Four motor leads come out of a hard resin block, and need a soft, splash-tight exit there. The leads are 2.1 mm across, side by side at 4.8 mm pitch. Take their common centre line, where it meets the block's outer face, as the datum.

The block's face is 23 mm wide. It reaches 4.6 mm to the front of the leads and 4.4 mm to the rear. The bush is threaded on the leads first; then the resin is moulded against it at about 160 °C, and the steel mould has to seal on the bush and the leads. Afterwards the block's rear face is turned, right across the bush's place. There are 7 mm of room outward. In service the leads get tugged when the motor is handled, and the resin may reach 120 °C. One per motor, 50,000 a year.

The bush is a gasket for the mould first and a cable exit afterwards. Fluororubber stands the moulding heat and the service heat.

It is a bar 23 mm wide and 3 mm thick, as wide as the block, so the mould can shut on its edges. The four holes are 1.8 mm for 2.1 mm leads. That grip stops resin from creeping out along the wires, and later keeps splashes from getting in. 3 mm of rubber stays between neighbouring holes.

Rubber doesn't bond reliably to the resin. A dovetail on the inner side, 18.4 by 4.4 mm and 1.5 deep, therefore flares by 20° at its ends, and the resin locks round it.

The bar is 8.7 mm high, not 9. It ends 0.3 mm short of the block's finished rear face, so the turning tool passes without touching rubber. It is pressed in a mould that opens along the wires, and the flexible dovetail pulls out of its pocket.

The part in build123d (millimetres):

```python
"""Lead bush. z = 0 is the wires' level, and z points to the rear.

y = 0 is the motor's axis: the datum on the block's outer face lies at y = -37.5, and the leads leave toward -y.
"""

import math
from build123d import *

FLANGE_T = 9
BODY_L = 45.5
BRACKET_AT = FLANGE_T + BODY_L
SHEET_T, SHEETS = 0.5, 60
STACK_L = SHEETS * SHEET_T
STACK_AT = 16
STACK_END = STACK_AT + STACK_L
CAP_H = 5.4
RING_BOARD_AT = STACK_END + CAP_H
BLOCK_W, BLOCK_L, BLOCK_R, BLOCK_REACH, BUSH_REACH = 23, 9, 0.5, 37.5, 40.5
BUSH_SETBACK, BUSH_HOLE_D = 0.3, 1.8  # it grips the wires, and the mould shuts on it
BUSH_KEY_W, BUSH_KEY_H, BUSH_KEY_L, BUSH_KEY_FLARE = 18.4, 4.4, 1.5, 20  # a dovetail in the resin
BARREL_W = 2.6
WIRE_PITCH = 4.8
WIRE_AT = RING_BOARD_AT - BARREL_W / 2
WIRE_XS = [(1.5 - k) * WIRE_PITCH for k in range(4)]  # earth, U, W, V


def tan(angle):
    return math.tan(math.radians(angle))


front, flare = BRACKET_AT - BLOCK_L - WIRE_AT, BUSH_KEY_L * tan(BUSH_KEY_FLARE)
with BuildPart() as bush:
    with Locations((0, -BUSH_REACH, front)):
        Box(BLOCK_W, BUSH_REACH - BLOCK_REACH, BLOCK_L - BUSH_SETBACK, align=(Align.CENTER, Align.MIN, Align.MIN))
    fillet(bush.edges().filter_by(Axis.Y).group_by(Axis.Z)[0], BLOCK_R)
    with BuildSketch():
        with Locations((0, -BLOCK_REACH)):
            Polygon((-BUSH_KEY_W / 2, 0), (BUSH_KEY_W / 2, 0), (BUSH_KEY_W / 2 + flare, BUSH_KEY_L), (-BUSH_KEY_W / 2 - flare, BUSH_KEY_L), align=None)
    extrude(amount=BUSH_KEY_H / 2, both=True)
    with BuildSketch(Plane.XZ):
        with Locations(*[(x, 0) for x in WIRE_XS]):
            Circle(BUSH_HOLE_D / 2)
    extrude(amount=BUSH_REACH, mode=Mode.SUBTRACT)

result = bush.part
```
